A robot hand lowers a cup into a holder on a moving rover. This part receives the cup and keeps it upright.

- Cup: 80 mm across, 125 mm tall, up to 0.8 kg with its contents.
- The hand may come down 5 mm off centre; the cup must find its own place.
- The cup must be free for the hand's fingers from 25 mm above its base.
- Below is a flat shelf. Three M4 screws come up through it on a 50 mm circle and reach 5 mm above its surface.
- A square post stands beside the part, its face 49 mm from the cup's axis. Opposite the post, the head of a frame screw reaches to 47.25 mm from that axis, 5 to 15 mm above the shelf.
- The rover climbs 10° slopes and rolls over stones.
- Dust and dry sand. Make two each year.

The cup has to be caught wide and held close, so the dish is a short funnel above a straight bore. The mouth is 92 mm, which takes an 80 mm cup up to 6 mm off centre. Over 12 mm of depth it narrows to 83 mm, a slope steep enough for the cup to slide down. Below that the cup has 1.5 mm of play all round.

Being round throughout, it is turned from 6061 bar. The outside is 94 mm, which clears the post by 2 mm but the frame screw's head by only 0.25 mm. The shelf's holes are 4.5 mm, so the dish can be pushed another 0.25 mm toward the post while its screws are tightened. The height is 26 mm in all, with a 5 mm floor, so the rim rises 21 mm above the cup's base and stays under the fingers.

The three M4 threads go through the floor, whose 5 mm match the screws' reach: full thread, and no tips under the cup. The floor has a 20 mm hole in the middle, and the wall one M3 thread.

CAD program (FreeCAD, mm):

```python
"""Cup dish."""

from math import cos, radians, sin

import FreeCAD as App
import Part
from FreeCAD import Vector

DISH_D = 94
DISH_H = 26
DISH_FLOOR = 5
DISH_PCD = 50
DISH_MOUTH, DISH_BORE, DISH_FLARE = 92, 83, 12  # the funnel catches a cup that comes down 6 off centre
DISH_SIDE_SCREW = (-60, 8)  # heading and height
DOWN = Vector(0, 0, -1)


def polar(r, angle):
    return (r * cos(radians(angle)), r * sin(radians(angle)))


def circle_of(pcd, count):
    return [polar(pcd / 2, 360 / count * k) for k in range(count)]


def at_z(points, z):
    return [Vector(x, y, z) for x, y in points]


def turn(profile):
    """Revolves a half section of (diameter, z) corners about z."""
    points = [Vector(d / 2, 0, z) for d, z in profile]
    half = Part.Face(Part.makePolygon(points + points[:1]))
    return half.revolve(Vector(0, 0, 0), Vector(0, 0, 1), 360)


def drill(shape, points, d, depth, along=DOWN):
    return shape.cut([Part.makeCylinder(d / 2, depth, p, along) for p in points])


bore, floor = DISH_BORE, DISH_FLOOR
dish = turn([(20, 0), (DISH_D, 0), (DISH_D, DISH_H), (DISH_MOUTH, DISH_H), (bore, DISH_H - DISH_FLARE), (bore, floor), (20, floor)])
dish = drill(dish, at_z(circle_of(DISH_PCD, 3), floor), 4, floor)
heading, z = DISH_SIDE_SCREW
dish = drill(dish, [Vector(*polar(DISH_D / 2, heading), z)], 3, DISH_D - bore, Vector(*polar(-1, heading), 0))

result = dish
Part.show(result)
```
